The lid of a pool cleaner needs a coloured frame that carries a clear window, hinges at the rear and survives a 20 N push on its front edge while it stands open at 100°. Measured from the hinge axis, y forward and z up, the deck's two hinge arms are 6 mm thick at x ±97, take 4 × 16 mm grooved pins in 4.3 mm eyes, and stop the lid on faces 5.5 to 13 mm from the axis; the window is round, of radius 151 mm about y 227, with screw tabs whose tops lie at z 0 at (±152, 278), (±162, 190) and (±84, 68), and its 86 mm nozzle rises at y 100. A fixed handle carries on the frame's line from y 328, the deck lies at z −6, and 20,000 frames a year stand in full sun.

The push on the open lid sets the structure. 20 N at 327 mm against a stop about 9 mm from the pin gives some 700 N, or 350 N on each hinge. A bare lug on a thin shell would tear out, so each of the four ears, 3 mm thick, runs on as a 1.8 mm rib, up into the hollow of the ring, to 70 mm ahead of the axis.

The ring is injection-moulded ASA, for sun and colour, with a 2.7 mm wall and 33 mm of height. Its hollow section makes it stiff for little weight. Domes cover the hinges.

The ears straddle each arm with 0.4 mm of play a side. Their 3.95 mm bores grip the grooved pin, while the arm's eye turns freely on it; a 5 mm passage lets the pin in from outside. Two stepped side pins in the mould, one for each hinge, core the holes. Six bosses take the window's screws from below, so none shows on top.

The model, in CadQuery:

```python
"""Lid frame. x runs across, y forward and z up; the hinge axis, the brief's datum, lies here at y = -170, z = 198."""

import math
import cadquery as cq

WALL = 3
DRAFT = 0.6  # usual draft of mouldings, degrees
SIDES = (1, -1)
X = cq.Vector(1, 0, 0)
SMALL = 2.9
PIN_D = 4
PIN_TIGHT = 3.95
DECK_Z = 192
SEAM = 0.6
LID_RIM = [(0, 226), (59, 215), (97, 199), (128, 176), (152, 147), (168, 104), (175, 53), (177, 3), (174, -49), (164, -96), (147, -135), (121, -161),
           (74, -178), (0, -185)]
LID_Z, LID_WALL, LID_SEAM_Y = DECK_Z + 1, 2.7, 158
LID_CROWN = [(LID_Z, 0), (204, 0.12), (214, 0.34), (222, 0.64), (226, 1)]  # height, and the share of the way from rim to crest
WINDOW_Y, WINDOW_R, CREST_R, LIP_LOW = 57, 151, 157, 213
WINDOW_Z = 195.3
WINDOW_SCREWS = [(s * x, y) for x, y in ((152, 108), (162, 20), (84, -102)) for s in SIDES]
PUMP_Y = -70
NOZZLE_R = 43
KNUCKLE_X, KNUCKLE_Y, KNUCKLE_L, KNUCKLE_R, KNUCKLE_TURN = 97, -165, 25, 16, 12
HINGE_Y = -170
HINGE_Z = 198
HINGE_ARM = 6
EAR_RIB_Y, EAR_RIB_TOP, EAR_RIB_T = (-146, -100), 222, 1.8  # a rib runs on from each hinge ear, level at first, then up into the blue ring


def turned(profile, at=(0, 0, 0)):
    """Revolves a profile of (radius, height) about a vertical axis."""
    return cq.Workplane("XZ", origin=at).polyline(profile).close().revolve(360, (0, 0, 0), (0, 1, 0))


def pilot(screw):
    return round(0.8 * screw, 1)


def boss(mouth, screw, length, depth):
    """A screw boss from its mouth up into the piece, with its pilot hole and lead-in."""
    r, outer = pilot(screw) / 2, 1.1 * screw
    return turned([(0, depth), (r + 0.02 - lean(depth), depth), (r + 0.02, 0.6), (r + 0.4, 0),
                   (outer, 0), (outer + lean(length), length), (0, length)], mouth)


def blade(profile, middle, thick, root, tip):
    """A rib square to x that thins, for draft, from the height of its root to that of its tip."""
    less = lean(abs(tip - root))
    section = [(middle + s * (thick / 2 - e), z) for s, e, z in ((-1, 0, root), (1, 0, root), (1, less, tip), (-1, less, tip))]
    return (
        cq.Workplane("YZ", origin=(middle, 0, 0)).polyline(profile).close().extrude(thick, both=True)
        .intersect(cq.Workplane("XZ").polyline(section).close().extrude(300, both=True))
    )


def lean(length, draft=DRAFT):
    return length * math.tan(math.radians(draft))


def polar(r, angle):
    return r * math.cos(math.radians(angle)), r * math.sin(math.radians(angle))


def oval(half, z, spacing):
    """A closed smooth outline at the height z through its right half, which runs from front to rear."""
    knots = [0]
    for a, b in zip(spacing, spacing[1:]):
        knots.append(knots[-1] + math.dist(a, b))
    return cq.Wire.assembleEdges([
        cq.Edge.makeSpline([cq.Vector(s * x, y, z) for x, y in half], tangents=[X * s, X * -s], parameters=knots, scale=False)
        for s in SIDES
    ])


def hull(rows, wall):
    """A smooth solid through rows of (z, half outline), or the room a wall's thickness inside it, open below."""
    grid = [[cq.Vector(x, y, z) for x, y in half] for z, half in rows]
    sections = []
    for k, row in enumerate(grid):
        normals = []
        for i in range(len(row)):
            if i == 0:
                round_ = X
            elif i == len(row) - 1:
                round_ = X * -1
            else:
                round_ = (row[i + 1] - row[i]).normalized() + (row[i] - row[i - 1]).normalized()
            upward = sum(((b[i] - a[i]).normalized() for a, b in zip(grid[max(k - 1, 0):k + 1], grid[max(k - 1, 0) + 1:k + 2])), cq.Vector(0, 0, 0))
            normals.append(upward.cross(round_).normalized())
        drop = 0 if k == 0 else 1 if k == len(grid) - 1 else sum(n.z for n in normals) / len(normals)
        inner = [p - cq.Vector(n.x, n.y, 0) * (wall * (1 - drop * n.z) / (1 - n.z ** 2)) for p, n in zip(row, normals)]
        sections.append(oval([(p.x, p.y) for p in inner], rows[k][0] - wall * drop - (k == 0) * wall / 4, rows[0][1]))
    return cq.Workplane(obj=cq.Solid.makeLoft(sections))


def lid_hull(wall=0):
    crest = [(CREST_R * x / math.hypot(x, y - WINDOW_Y), WINDOW_Y + CREST_R * (y - WINDOW_Y) / math.hypot(x, y - WINDOW_Y)) for x, y in LID_RIM]
    return hull([(z, [(x + (u - x) * f, y + (v - y) * f) for (x, y), (u, v) in zip(LID_RIM, crest)]) for z, f in LID_CROWN], wall)


def knuckle(side, wall):
    """The dome over one hinge."""
    turn = side * KNUCKLE_TURN
    place = cq.Plane(origin=(side * KNUCKLE_X, KNUCKLE_Y, DECK_Z - 1), xDir=(*polar(1, turn), 0), normal=(*polar(1, turn - 90), 0))
    return (
        cq.Workplane(place)
        .moveTo(wall - KNUCKLE_L, 0)
        .ellipseArc(KNUCKLE_L - wall, KNUCKLE_R - wall, 180, 360)
        .close()
        .revolve(360, (0, 0, 0), (1, 0, 0))
    )


def lid_room(body, wall):
    """The blue ring less a wall: its outside at 0, its hollow at LID_WALL."""
    top = LID_CROWN[-1][0]
    return body.cut(turned(
        [(0, 180), (WINDOW_R + wall + 0.3, 180), (WINDOW_R + wall + 0.3, LIP_LOW - 6), (WINDOW_R + wall + (0.6 if wall else 0), top - 6 - wall / 2),
         (CREST_R - 1 + wall / 2, top + 0.5 - wall), (CREST_R - 1 + wall / 2, top + 5), (0, top + 5)], (0, WINDOW_Y, 0)))


outside, middle, inside = lid_hull(), lid_hull(LID_WALL / 2), lid_hull(LID_WALL)

blue_ring = (
    lid_room(outside, 0)
    .cut(lid_room(inside, LID_WALL))
    .cut(cq.Workplane(origin=(0, WINDOW_Y, 180)).circle(WINDOW_R + LID_WALL + 1.5).extrude(LIP_LOW - 180))  # the inner lip ends here
)

domes = knuckle(1, 0).union(knuckle(-1, 0)).cut(inside)

ears = cq.Workplane()
for s in SIDES:
    for e in SIDES:
        x = s * KNUCKLE_X + e * (HINGE_ARM / 2 + 0.4 + WALL / 2)
        ears = ears.union(
            cq.Workplane(origin=(x, HINGE_Y - 3.5, DECK_Z + 18)).rect(WALL, 21).extrude(LID_Z - DECK_Z - 18, taper=DRAFT)
        ).union(
            blade([(HINGE_Y, LID_Z), (EAR_RIB_Y[0], LID_Z), (EAR_RIB_Y[1], EAR_RIB_TOP), (HINGE_Y, EAR_RIB_TOP)], x, EAR_RIB_T, EAR_RIB_TOP, LID_Z)
        )
ears = ears.intersect(middle.union(knuckle(1, LID_WALL / 2)).union(knuckle(-1, LID_WALL / 2)))

bosses = cq.Workplane()
for x, y in WINDOW_SCREWS:
    bosses = bosses.union(boss((x, y, WINDOW_Z + LID_WALL), SMALL, 30, 19))
bosses = bosses.intersect(middle)

lid = blue_ring.union(domes)
for s in SIDES:
    lid = lid.cut(knuckle(s, LID_WALL))
lid = (
    lid.intersect(
        cq.Workplane(origin=(0, -200, LID_Z + 0.01))
        .box(400, 200 + LID_SEAM_Y - SEAM, 240 - LID_Z - 0.01, centered=(True, False, False))
    )
    .union(ears)
    .union(bosses)
    .cut(cq.Workplane(origin=(0, PUMP_Y, LID_Z)).circle(NOZZLE_R + 0.8).extrude(40))
)
for s in SIDES:
    lid = lid.cut(cq.Workplane("YZ", origin=(s * (KNUCKLE_X - 7), HINGE_Y, HINGE_Z)).circle(PIN_TIGHT / 2).extrude(s * 14))
    lid = lid.cut(cq.Workplane("YZ", origin=(s * (KNUCKLE_X + 7), HINGE_Y, HINGE_Z)).circle((PIN_D + 1) / 2).extrude(s * 30))  # the pin goes in here

result = lid
```
